A rotor boom runs fore and aft through a drone's right wing. Design the slice of wing that joins them, ten a year.

Datum is the boom's axis, x outboard, y forward. The boom is 40 mm in diameter. The slice fills the space from x -23, against the inner wing, to x 30, against a removable outer wing. The aerofoil runs from y 162 to -247, 43 thick, at the inner face, and from 154 to -246, 42 thick, at the outer. Its chord line lies 4.6 and 2.7 mm below the axis, and its mean line rises 4 mm above the chord line at mid-chord.

Across the boom, level with its axis, pass a 22 mm spar at y 20 and a 13.9 mm guide sleeve at y -73. At the same height, cable bushes 7 mm long sit in the inboard side, 18 mm across at y 80 and -112 and 12 mm at y -25. Opposite the last, a 12 mm socket for the outer wing's plug sits in the outboard side. A 12 mm rear spar enters from inboard at y -150, 2 mm lower, and ends at x -13.

A rotor at either end of the boom, 522 mm from y 0, lifts with up to 73 N, sometimes alone.

Wing surface, boom seat and six cross holes must agree in one piece, so I print it in PA12, with the chord upright to keep the boom's bore round.

The spars are 170 mm apart. A front rotor alone, 672 mm ahead of the rear spar, loads the main one with 73 x 672 / 170 = 289 N. I leave the slice solid from the inner face to 6 mm past the boom's axis, where both spars enter. Only the outboard part is hollow, with 1.2 mm walls and 1 mm round the boom's bore, and three 10 mm holes in its face let the powder out.

A 40 mm boom barely fits a 43 mm aerofoil and breaks through the skin toward nose and tail. Oval notches, which end at y 90 and -25, finish the skin there instead of leaving a feather edge.

The bore is 40.2 mm. With so many cross parts to line up, the saddle slides on dry, and adhesive is then injected through three 3 mm ports in the inner face.

CAD program (FreeCAD, mm):

```python
"""Right saddle, drawn in the aircraft's place: the boom's axis lies at x = 515, z = 207."""

import math
import FreeCAD as App
import Part
from FreeCAD import Vector

FAR = 2000
BOND = 0.2  # on the diameter or width of a bonded seat
LEAD_IN = 0.5
ROOT_X, SADDLE_X, PANEL_X = 222, 492, 545
WING = {SADDLE_X: (162, -247, 43), PANEL_X: (154, -246, 42)}  # y of the leading and trailing edge, and the thickness
WING_Z, DIHEDRAL, CAMBER, EDGE = 193, 2, 0.01, 1.6
SADDLE_WALL = 1.2
RIB = 1.0
BOOM_X = 515
BOOM_Z = 207
BOOM = (40, 38)
SPAR = (22, 20)
REAR_SPAR = (12, 10)
SPAR_Y = 20
REAR_SPAR_Y = -150
REAR_SPAR_Z = 205
SADDLE_NOTCHES = ((150, 90, 39), (-130, -25, 34))  # the boom comes out of the wing's skin: y of each notch's mouth and tip, and its width
GUIDE_D = 13.9
FRONT_LEAD_Y, WING_LEAD_Y, REAR_LEAD_Y, GLUE_PORTS = 80, -25, -112, (115, 50, -48)  # where cables and adhesive enter a saddle
PLUG_D = 12
POWDER_HOLE = 10
POWDER_YS = (-5, -48, -165)
POWER_BUSH = (18, 12, 7)
PIN_Y = -73
BOOM_HOLES = [(SPAR_Y, 0, SPAR[0] + 0.1), (PIN_Y, 0, GUIDE_D + 0.1), (WING_LEAD_Y, 0, PLUG_D + 0.1), (FRONT_LEAD_Y, 0, POWER_BUSH[0] + 0.1), (REAR_LEAD_Y, 0, POWER_BUSH[0] + 0.1),
              (REAR_SPAR_Y, REAR_SPAR_Z - BOOM_Z, REAR_SPAR[0] + 0.3)]  # y, z, diameter


def steps(a, b, count):
    return [a + (b - a) * k / count for k in range(count + 1)]


def slab(x=(-FAR, FAR), y=(-FAR, FAR), z=(-FAR, FAR)):
    return Part.makeBox(x[1] - x[0], y[1] - y[0], z[1] - z[0], Vector(x[0], y[0], z[0]))


def about(middle, width):
    return middle - width / 2, middle + width / 2


def rod(d, start, end):
    way = Vector(*end) - Vector(*start)
    return Part.makeCylinder(d / 2, way.Length, Vector(*start), way)


def mouth(d, at, inward):
    """The lead-in chamfer of a bore."""
    way = Vector(*inward)
    return Part.makeCone(d / 2 + LEAD_IN + 0.1, d / 2 - 0.1, LEAD_IN + 0.2, Vector(*at) - way * 0.1, way)


def foil_half(u, thick):
    """Half the thickness of a NACA four-digit section at that share of its chord."""
    return 5 * (thick - 0.3 * EDGE) * (0.2969 * math.sqrt(u) - 0.126 * u - 0.3516 * u ** 2 + 0.2843 * u ** 3 - 0.1036 * u ** 4) + u * EDGE / 2


def foil(nose, tail, thick, camber=0, wall=0, back=1, count=12):
    """An airfoil's points, from the upper trailing edge round the nose. With wall: the room inside it, as far back as that share of the chord."""
    chord, up, points = tail - nose, Vector(0, 0, 1), []
    first = 3.5 * wall / chord.Length
    for s in steps(1, -1, 2 * count):
        u = first + (back - first) * s * s
        half = foil_half(u, thick)
        if wall:
            slope = (foil_half(u + 0.001, thick) - half) / (0.001 * chord.Length)
            half = (half - wall * math.hypot(1, 1.5 * slope)) * math.sqrt(max(1 - (first / u) ** 3, 0))
        points.append(nose + chord * u + up * (4 * camber * chord.Length * u * (1 - u) + math.copysign(half, s)))
    return points


def foil_wire(points):
    curve = Part.BSplineCurve()
    curve.interpolate(Points=points, Parameters=[float(k) for k in range(len(points))])
    return Part.Wire([curve.toShape(), Part.LineSegment(points[-1], points[0]).toShape()])


def lofted(sections):
    return Part.makeLoft([foil_wire(points) for points in sections], True, True)


def wing_z(x):
    return WING_Z + (x - ROOT_X) * math.tan(math.radians(DIHEDRAL))


def wing_foil(x, **room):
    lead, trail, thick = WING[x]
    return foil(Vector(x, lead, wing_z(x)), Vector(x, trail, wing_z(x)), thick, camber=CAMBER, **room)


def spar_mouths(x, way):
    return [mouth(SPAR[0] + BOND, (x, SPAR_Y, BOOM_Z), (way, 0, 0)), mouth(REAR_SPAR[0] + BOND, (x, REAR_SPAR_Y, REAR_SPAR_Z), (way, 0, 0))]


def oval_post(width, length, z0, z1):
    """An upright post, longer in y than it is wide in x."""
    oval = Part.Ellipse(Vector(0, length / 2, z0), Vector(-width / 2, 0, z0), Vector(0, 0, z0))
    return Part.Face(Part.Wire([oval.toShape()])).extrude(Vector(0, 0, z1 - z0))


def boom_holes(x0, x1, grow=0):
    """The cross holes of boom and saddle, for a boom whose axis is at x = 0, z = 0. The leads are turned into the boom through their outer holes."""
    return [rod(d + grow, (x0, y, z), (x1, y, z)) for y, z, d in BOOM_HOLES]


def make_right_saddle():
    """The slice of wing that the boom runs through. It goes on dry; the pin guide and the bushes key it, and adhesive is injected at the ports."""
    on_boom = Vector(BOOM_X, 0, BOOM_Z)

    room = lofted([wing_foil(x, wall=SADDLE_WALL, back=0.88) for x in (SADDLE_X, PANEL_X)])
    room = room.common(slab((BOOM_X + 6, PANEL_X - SADDLE_WALL), (-FAR, FRONT_LEAD_Y + 60)))
    room = room.cut(rod(BOOM[0] + BOND + 2 * RIB, (BOOM_X, -FAR, BOOM_Z), (BOOM_X, FAR, BOOM_Z)))
    room = room.cut([slab(y=about(WING_LEAD_Y, PLUG_D + 4)), slab(y=about(SPAR_Y, SPAR[0] + 6)), slab(y=about(PIN_Y, GUIDE_D + 5))])

    p = lofted([wing_foil(SADDLE_X), wing_foil(PANEL_X)])
    p = p.fuse(rod(BOOM[0] + BOND + 2 * RIB, *[(BOOM_X, y, BOOM_Z) for y, _, _ in SADDLE_NOTCHES])).removeSplitter()
    p = p.cut([oval_post(width, 2 * abs(y - tip), -30, 30).translated(on_boom + Vector(0, y, 0)) for y, tip, width in SADDLE_NOTCHES])
    p = p.cut(room)
    p = p.cut(rod(BOOM[0] + BOND, (BOOM_X, -FAR, BOOM_Z), (BOOM_X, FAR, BOOM_Z)))
    p = p.cut([hole.translated(on_boom) for hole in (*boom_holes(-40, 40, 0.1)[:-1], boom_holes(-40, 0, 0.1)[-1])])
    p = p.cut([rod(3, (SADDLE_X - 1, y, BOOM_Z), (BOOM_X, y, BOOM_Z)) for y in GLUE_PORTS])
    p = p.cut([rod(POWDER_HOLE, (PANEL_X - SADDLE_WALL - 1, y, BOOM_Z), (PANEL_X + 1, y, BOOM_Z)) for y in POWDER_YS])
    p = p.cut([*spar_mouths(SADDLE_X, 1), mouth(GUIDE_D + BOND, (PANEL_X, PIN_Y, BOOM_Z), (-1, 0, 0))])
    return p.removeSplitter()


result = make_right_saddle()
Part.show(result)
```
